Half of the case of a busbar current transformer. One part must serve as both halves, the second turned about the vertical axis; 12,000 a year. Datum: window centre on the joint plane, x right, y up, z outward.

- Pass busbars 125 wide in a pack 100 high.
- House a wound core, 1.4 kg: 143 x 145 inside, 166.6 x 168.6 outside, reaching z = 23.5, with 5 mm foam pads behind its corners squeezed 25 to 50%.
- Hold two terminals on the joint plane at x = ±16: 10 mm squares above y = 120 and below y = 116.7, the lower one 6.2 high, a 7 mm round neck between, and a 4 mm round tail from the lower one down to y = 103.5. They must not turn; 100 N downward.
- Hold an M4 nut under the top at x = 0 for a cover 54 x 36.
- Guide M5 rods along y at x = ±74, z = 40, with nuts bearing inward at y = ±74. They carry 25 N. Clamp bars, 161 long and centred on x = 0, and their nuts sweep z = 32.5 to 47.5 up to y = ±69.5.
- Insulating, V-0, air to 50 °C.

The part needs insulation, V-0 and much detail at 12,000 a year, so it is injection moulded in flame-retardant polycarbonate with 3 mm walls and 1° draft. The window is 127 x 105 at the joint.

To mate with its own copy, the rim has a lip on the right half and a rebate on the left. The four corner pockets are hexagons 7.3 across flats, which take either an M4 nut or a 7 mm screw head.

The floor at z = 27 leaves 3.5 mm for the pads, a 30% squeeze. Ramped ribs lead the core in with 0.8 mm of play.

Half holes and 10.3 mm cells under the top wall trap the terminals; barriers 10.3 mm apart stand beside them on top. L-shaped lugs, 4.5 thick, take the rods. Their slots run on through the face, so the mould forms them from inside without slides. The 25 N gives about 4 MPa at a lug's root even if one lug takes it all.

The part in CadQuery (millimetres):

```python
"""Shell."""

from math import radians, tan
import cadquery as cq

WIDTH, HEIGHT, HALF, CORNER, EDGE = 185, 240, 30, 7.5, 1.5
WINDOW_W, WINDOW_H, WINDOW_R = 127, 105, 1.5  # CT window, 2 over a pack of 125 x 10 busbars
DRAFT, RIB_DRAFT = 1, 0.5
WALL = 3
FLOOR = HALF - WALL
LIP, LIP_H, LIP_PLAY = 1.3, 2.5, 0.2  # lapped seam
RIB, RIB_STOP, RIB_PLAY, RIB_X, RIB_Y, RIB_LEAD, RIB_RAMP = 1.8, 6, 0.8, 58, 35, 2.5, 20  # ribs round the wound core
SCREW_X, SCREW_Y, POCKET_AF, POCKET_DEPTH = 85, 112.5, 7.3, 4.6
BOSS_D, BOSS_BORE, BOSS_CONE, M4_CLEAR = 12, 8.2, 1.8, 4.5
RELIEF, PANEL_W, PANEL_H, PANEL_R, PANEL_Y = 0.8, 52, 39, 3, 94
RECESS_W, RECESS_H = 8.5, 21
DISC_D, DISC_X, DISC_YS, DIMPLE_D = 14, 78, (8, 18.5), 5
MARK_D, MARK_DEPTH, MARK_XS, MARK_Y, SIDE_MARK_X, SIDE_MARK_Y = 10, 0.4, (35, 50), 109, 84, 44.5
LUG_X, LUG_Y, LUG_LEG, LUG_T, LUG_H, LUG_R, LUG_TIP, LUG_ROOT = 86, 74, 23, 4.5, 16, 8, 4.5, 0.8
ROD_X = 74
ROD_OUT = 10
ROD_HOLE = 5.5
CROSS_ROD_Y = 61  # for another clamp set, with longer rods and shorter bars, that grips upright busbars
M4_AF = 7
M4_H = 3.2
CORE_W = 150
CORE_H = 152
BUILD = 4.8
SLEEVE_T, COIL_T, WRAP_T = 1.2, 1.7, 0.6  # tape, one layer of wire, tape
WOUND = SLEEVE_T + COIL_T + WRAP_T
TERMINAL_X = 16
ANVIL = 10
POST_D = 7
COLLAR_H = 6.2
SEAT_W, SEAT_PLAY, SHELF, CELL_X, CELL_W = 47, 0.3, 2, 7.2, 4
BARRIER_T, BARRIER_H, BARRIER_SHORT, BARRIER_PLAY = 1.6, 7.5, 6, 0.5
COVER_W = 54
COVER_D = 36
COVER_T = 2
MID = HEIGHT / 2
SLOPE = tan(radians(DRAFT))


def mirrored(x, y):
    return [(i * x, j * y) for i in (-1, 1) for j in (-1, 1)]


def hexagon(across_flats):
    """The corners of a hexagon with flats to the left and right."""
    x = across_flats / 2
    y = x * tan(radians(30))
    return [(x, -y), (x, y), (0, 2 * y), (-x, y), (-x, -y), (0, -2 * y)]


def rounded(width, height, radius, grow=0):
    """A rounded rectangle, grown on every side."""
    return cq.Sketch().rect(width + 2 * grow, height + 2 * grow).vertices().fillet(radius + grow)


def lug():
    """The L-shaped lug at the upper right of the face."""
    left, low = LUG_X - LUG_LEG, LUG_Y - LUG_LEG
    return (
        cq.Workplane(origin=(0, 0, HALF))
        .moveTo(left, LUG_Y - LUG_T)
        .lineTo(LUG_X - LUG_R, LUG_Y - LUG_T)
        .tangentArcPoint((LUG_X - LUG_T, LUG_Y - LUG_R), relative=False)
        .lineTo(LUG_X - LUG_T, low)
        .lineTo(LUG_X, low)
        .lineTo(LUG_X, LUG_Y - LUG_R)
        .tangentArcPoint((LUG_X - LUG_R, LUG_Y), relative=False)
        .lineTo(left, LUG_Y)
        .close()
        .extrude(LUG_H, taper=DRAFT)
        .faces(">Z")
        .edges("<X or <Y")
        .fillet(LUG_TIP)
    )


def rod_slots():
    """An arched slot through each leg of a lug; its steel comes through the face from inside."""
    radius, axis = ROD_HOLE / 2, HALF + ROD_OUT
    foot = radius + SLOPE * (ROD_OUT + WALL)

    def slot(plane, origin):
        return (
            cq.Workplane(plane, origin=origin)
            .moveTo(-foot, FLOOR)
            .lineTo(foot, FLOOR)
            .lineTo(radius, axis)
            .threePointArc((0, axis + radius), (-radius, axis))
            .close()
            .extrude(LUG_T / 2 + LUG_ROOT, both=True)
        )

    return slot("XZ", (ROD_X, LUG_Y - LUG_T / 2, 0)).union(slot("YZ", (LUG_X - LUG_T / 2, CROSS_ROD_Y, 0)))


def at_four_corners(part):
    return part.mirror("YZ", union=True).mirror("XZ", union=True)


def is_lug_root(edge):
    spot = edge.Center()
    x, y = abs(spot.x), abs(spot.y)
    return (
        abs(spot.z - HALF) < 1e-3
        and x < LUG_X + 1
        and y < LUG_Y + 1
        and x + y > LUG_X + LUG_Y - LUG_LEG - LUG_T
    )


def shell_outside():
    """The shell as a solid block: all that shows from outside."""
    part = (
        cq.Workplane()
        .placeSketch(rounded(WIDTH, HEIGHT, CORNER))
        .extrude(HALF, taper=DRAFT)
        .faces(">Z")
        .edges()
        .fillet(EDGE)
    )
    face = cq.Workplane(origin=(0, 0, HALF))
    window = face.placeSketch(rounded(WINDOW_W, WINDOW_H, WINDOW_R, HALF * SLOPE)).extrude(-HALF, taper=DRAFT)
    part = part.cut(window)
    # Raised panels above and below the window, and discs beside it
    recesses = face.rarray(TERMINAL_X, 2 * PANEL_Y, 3, 2).rect(RECESS_W, RECESS_H).extrude(RELIEF)
    panels = (
        face.pushPoints([(0, PANEL_Y), (0, -PANEL_Y)])
        .rect(PANEL_W, PANEL_H)
        .extrude(RELIEF)
        .edges("|Z")
        .fillet(PANEL_R)
        .cut(recesses)
    )
    near, far = (face.pushPoints(mirrored(DISC_X, y)).circle(DISC_D / 2).extrude(RELIEF) for y in DISC_YS)
    dimples = face.pushPoints(mirrored(DISC_X, DISC_YS[0])).circle(DIMPLE_D / 2).extrude(RELIEF)
    part = part.union(panels).union(near.union(far).cut(dimples))
    # Round fields for the terminal marks
    marks = (
        face.pushPoints([(side * x, MARK_Y) for side in (-1, 1) for x in MARK_XS] + mirrored(SIDE_MARK_X, SIDE_MARK_Y))
        .circle(MARK_D / 2)
        .extrude(-MARK_DEPTH)
    )
    part = part.cut(marks)
    # Pockets that take a screw's head or a nut
    pocket = (
        cq.Workplane(origin=(SCREW_X, SCREW_Y, HALF))
        .polyline(hexagon(POCKET_AF))
        .close()
        .extrude(-POCKET_DEPTH, taper=RIB_DRAFT)
    )
    part = part.cut(at_four_corners(pocket))
    part = part.union(at_four_corners(lug())).edges().filter(is_lug_root).fillet(LUG_ROOT)
    # Barriers close the sides of each wire clamp and key its tab and washer; the outer ones locate the cover
    beside = (ANVIL + SEAT_PLAY + BARRIER_T) / 2
    barrier_y = MID + (BARRIER_H - WALL / 2) / 2
    for x, length in ((TERMINAL_X - beside, BARRIER_SHORT), (TERMINAL_X + beside, COVER_D / 2 - COVER_T - BARRIER_PLAY)):
        part = part.union(
            cq.Workplane()
            .pushPoints([(-x, barrier_y), (x, barrier_y)])
            .rect(BARRIER_T, BARRIER_H + WALL / 2)
            .extrude(length, taper=RIB_DRAFT)
        )
    return part


def ribs():
    """Ribs round the wound core, each with a ramp that leads it in."""
    reach_x, reach_y = (size / 2 + BUILD + WOUND + RIB_PLAY for size in (CORE_W, CORE_H))
    floor = cq.Workplane(origin=(0, 0, FLOOR))
    side_ribs = (
        floor.pushPoints(mirrored((reach_x + WIDTH / 2) / 2, RIB_Y))
        .rect(WIDTH / 2 - reach_x, RIB)
        .extrude(RIB_STOP - FLOOR, taper=RIB_DRAFT)
    )
    end_ribs = (
        floor.pushPoints(mirrored(RIB_X, (reach_y + MID) / 2))
        .rect(RIB, MID - reach_y)
        .extrude(RIB_STOP - FLOOR, taper=RIB_DRAFT)
    )
    ramp = (
        cq.Workplane(origin=(0, 0, RIB_STOP))
        .rect(2 * (reach_x + RIB_LEAD), 2 * (reach_y + RIB_LEAD))
        .extrude(FLOOR, taper=RIB_RAMP)
    )
    return side_ribs.union(end_ribs).cut(ramp)


def shell_room():
    """The hollow of a shell, less its bosses, ribs and terminal seats."""
    floor = cq.Workplane(origin=(0, 0, FLOOR))
    tunnel = floor.placeSketch(rounded(WINDOW_W, WINDOW_H, WINDOW_R, WALL + FLOOR * SLOPE)).extrude(-FLOOR, taper=DRAFT)
    part = (
        cq.Workplane()
        .placeSketch(rounded(WIDTH, HEIGHT, CORNER, -WALL))
        .extrude(FLOOR, taper=DRAFT)
        .cut(tunnel)
        .faces(">Z")
        .edges()
        .fillet(WALL / 3)
    )
    # Screw bosses
    bosses = floor.pushPoints(mirrored(SCREW_X, SCREW_Y)).circle(BOSS_D / 2).extrude(-FLOOR, taper=RIB_DRAFT)
    part = part.cut(bosses).cut(ribs())
    # Seat under the top wall, with cells for the two terminals and the cover's nut
    cell_h, ceiling = COLLAR_H + 2 * SEAT_PLAY, MID - WALL
    seat_h = WALL + cell_h + SHELF
    part = part.cut(floor.pushPoints([(0, MID - seat_h / 2)]).rect(SEAT_W, seat_h).extrude(-FLOOR, taper=RIB_DRAFT))
    for xs, width in (((-TERMINAL_X, TERMINAL_X), ANVIL + SEAT_PLAY), ((-CELL_X, 0, CELL_X), CELL_W)):
        part = part.union(
            cq.Workplane()
            .pushPoints([(x, ceiling - cell_h / 2) for x in xs])
            .rect(width, cell_h)
            .extrude(FLOOR, taper=RIB_DRAFT)
        )
    part = part.union(
        cq.Workplane("XZ", origin=(0, ceiling, 0))
        .polyline(hexagon(M4_AF + SEAT_PLAY))
        .close()
        .extrude(M4_H + SEAT_PLAY)
    )
    # The bosses are cored out; a cone leads the screw in and backs its seat
    bore_h = FLOOR - POCKET_DEPTH - BOSS_CONE
    bore_r = BOSS_BORE / 2 - bore_h * tan(radians(RIB_DRAFT))
    bore = (
        cq.Workplane("XZ", origin=(SCREW_X, SCREW_Y, 0))
        .polyline(
            [
                (0, 0),
                (BOSS_BORE / 2, 0),
                (bore_r, bore_h),
                (bore_r - BOSS_CONE, bore_h + BOSS_CONE),
                (0, bore_h + BOSS_CONE),
            ]
        )
        .close()
        .revolve(360, (0, 0, 0), (0, 1, 0))
    )
    return part.union(at_four_corners(bore))


def seam_band(play, depth):
    """The lip along the right half of both rims; with play, the rebate that takes it."""

    def rim(grow):
        return cq.Workplane().placeSketch(rounded(WIDTH, HEIGHT, CORNER, grow - WALL)).extrude(depth)

    def tunnel(grow):
        return cq.Workplane().placeSketch(rounded(WINDOW_W, WINDOW_H, WINDOW_R, grow + WALL)).extrude(depth)

    right_half = cq.Workplane(origin=(LIP_PLAY - play, 0, 0)).box(WIDTH, HEIGHT, depth, centered=(False, True, False))
    boss_size = BOSS_D + WALL - 2 * play
    bosses = cq.Workplane().pushPoints(mirrored(SCREW_X, SCREW_Y)).rect(boss_size, boss_size).extrude(depth)
    cover = cq.Workplane(origin=(0, MID, 0)).rect(COVER_W - 2 * play, 4 * WALL).extrude(depth)
    return (
        rim(LIP + play)
        .cut(rim(-play))
        .union(tunnel(play))
        .cut(tunnel(-LIP - play))
        .intersect(right_half)
        .cut(bosses)
        .cut(cover)
    )


def make_shell():
    screw_holes = cq.Workplane().pushPoints(mirrored(SCREW_X, SCREW_Y)).circle(M4_CLEAR / 2).extrude(HALF)
    part = (
        shell_outside()
        .cut(shell_room())
        .cut(at_four_corners(rod_slots()))
        .cut(screw_holes)
        .union(seam_band(0, LIP_H).translate((0, 0, -LIP_H)))
        .cut(seam_band(LIP_PLAY, LIP_H + LIP_PLAY).mirror("YZ"))
    )
    # Half holes in the top wall and in the seat's shelf
    top = cq.Workplane("XZ", origin=(0, MID, 0))
    posts = top.pushPoints([(-TERMINAL_X, 0), (TERMINAL_X, 0)]).circle((POST_D + SEAT_PLAY) / 2).extrude(WALL + 1)
    screws = (
        top.pushPoints([(-TERMINAL_X, 0), (0, 0), (TERMINAL_X, 0)])
        .circle(M4_CLEAR / 2)
        .extrude(WALL + COLLAR_H + 2 * SHELF)
    )
    return part.cut(posts).cut(screws)


result = make_shell()
```
